An engine on rubber mounts drives a rigidly bolted gearbox, and this part joins the two and softens the firing pulses. It carries 25 N m at 6,300 rpm.

- Two flat steel faces stand 14 mm apart on the common axis.
- Each face has three 8 mm pins at 120° on a radius of 34. The two sets are offset by 60°.
- The gearbox's pins stand out 12 mm, the engine's 13 mm.
- On the engine side, a washer 28 across and 3 thick stands in the gap, with a 10 mm screw head 6 high on it. Both turn with the crankshaft, but the engine's face and pins belong to the drum of a clutch that is open below 3,000 rpm: at idle the washer spins and this part is not driven.
- The space is warm and normally dry, behind an oil seal.
- It must push on and pull off without screws. Yearly need: 250.

The pins already alternate, so a plain ring with six holes can pass torque from one set to the other through the rubber between them. Nothing in it needs a mould: it is cut from 12 mm natural rubber sheet on a steel-rule die.

Twelve millimetres in a 14 mm gap leaves 1 mm a side for the engine to move. The 30 mm bore clears the end washer by only 1 mm all round, which is too little. The disc follows the engine half way, so the two touch once the engine is 2 mm off line, and on rubber mounts it can shake that far as it starts and stops. The washer then spins in a disc that is not driven, and wears the bore. The bore must grow to 36: that clears the washer by 3 mm and leaves 12.25 mm of rubber between the bore and each hole. Holes of 7.5 grip the 8 mm pins, so there is no rattle when the clutch takes up or under way.

Each driving pin pushes with 25 / (3 × 0.034) = 245 N. The shorter pins have 11 mm in the rubber, which gives 245 / 88 = 2.8 MPa. That is high for rubber, so the disc is a wear part to inspect. With a 92 mm outside diameter, 8.25 mm remains outside each hole.

Natural rubber is springy and stands repeated flexing well, but it damps little: it softens the pulses by its give. It swells in oil; a leaking seal means a new disc.

The model, in build123d:

```python
"""Coupling disc."""

import math
from build123d import *

def spot(axis, u, v, w):
    """The point w along an axis, at (u, v) on the other two in the order x, y, z."""
    return Vector({"x": (w, u, v), "y": (u, w, v), "z": (u, v, w)}[axis])


def polar(r, degrees, centre=(0, 0)):
    return centre[0] + r * math.cos(math.radians(degrees)), centre[1] + r * math.sin(math.radians(degrees))


def ring_of(r, count, first=0, centre=(0, 0)):
    return [polar(r, first + 360 * k / count, centre) for k in range(count)]


COUPLING_R = 34
COUPLING_HOLE = 7.5
CUT = Mode.SUBTRACT


def path(points, radii, closed=False):
    """Straights through the points, with an arc at each corner that has a radius."""
    runs = []
    for k, (p, r) in enumerate(zip(points, radii)):
        if not r or not closed and k in (0, len(points) - 1):
            runs.append((p,))
            continue
        a, b = (points[k - 1] - p).normalized(), (points[(k + 1) % len(points)] - p).normalized()
        half = math.radians(a.get_angle(b)) / 2
        runs.append((p + a * (r / math.tan(half)), p + (a + b).normalized() * (r / math.sin(half) - r), p + b * (r / math.tan(half))))
    edges = []
    for run, following in zip(runs, runs[1:] + runs[:1] * closed):
        if len(run) == 3:
            edges.append(Edge.make_three_point_arc(*run))
        if (following[0] - run[-1]).length > 1e-5:
            edges.append(Edge.make_line(run[-1], following[0]))
    return Wire(edges)


def barrel(axis, d, w0, w1, spots=((0, 0),), mode=Mode.ADD):
    add([Solid.make_cylinder(d / 2, abs(w1 - w0), Plane(spot(axis, u, v, min(w0, w1)), z_dir=spot(axis, 0, 0, 1))) for u, v in spots], mode=mode)


def holes(axis, d, w0, w1, spots=((0, 0),)):
    barrel(axis, d, w0, w1, spots, CUT)


def turned(axis, profile, centre=(0, 0), mode=Mode.ADD):
    """Revolves a closed profile of (diameter, place along the axis); a third number chamfers that corner, or rounds it if negative."""
    corners = []
    for k, p in enumerate(profile):
        here, size = Vector(p[0] / 2, p[1]), p[2] if len(p) > 2 else 0
        if size > 0:
            near = [here + (Vector(q[0] / 2, q[1]) - here).normalized() * size for q in (profile[k - 1], profile[(k + 1) % len(profile)])]
            corners += [(q.X, q.Y, 0) for q in near]
        else:
            corners.append((here.X, here.Y, -size))
    face = Face(path([spot(axis, centre[0] + r, centre[1], w) for r, w, _ in corners], [c[2] for c in corners], True))
    revolve(face, Axis(spot(axis, *centre, 0), spot(axis, 0, 0, 1)), mode=mode)


def sleeve(outer, inner, w0, w1, edge=0.0):
    return [(inner, w0), (outer, w0, edge), (outer, w1, edge), (inner, w1)]


with BuildPart() as disc:
    turned("z", sleeve(92, 30, 0, 12))
    holes("z", COUPLING_HOLE, 0, 12, ring_of(COUPLING_R, 6))

result = disc.part
```
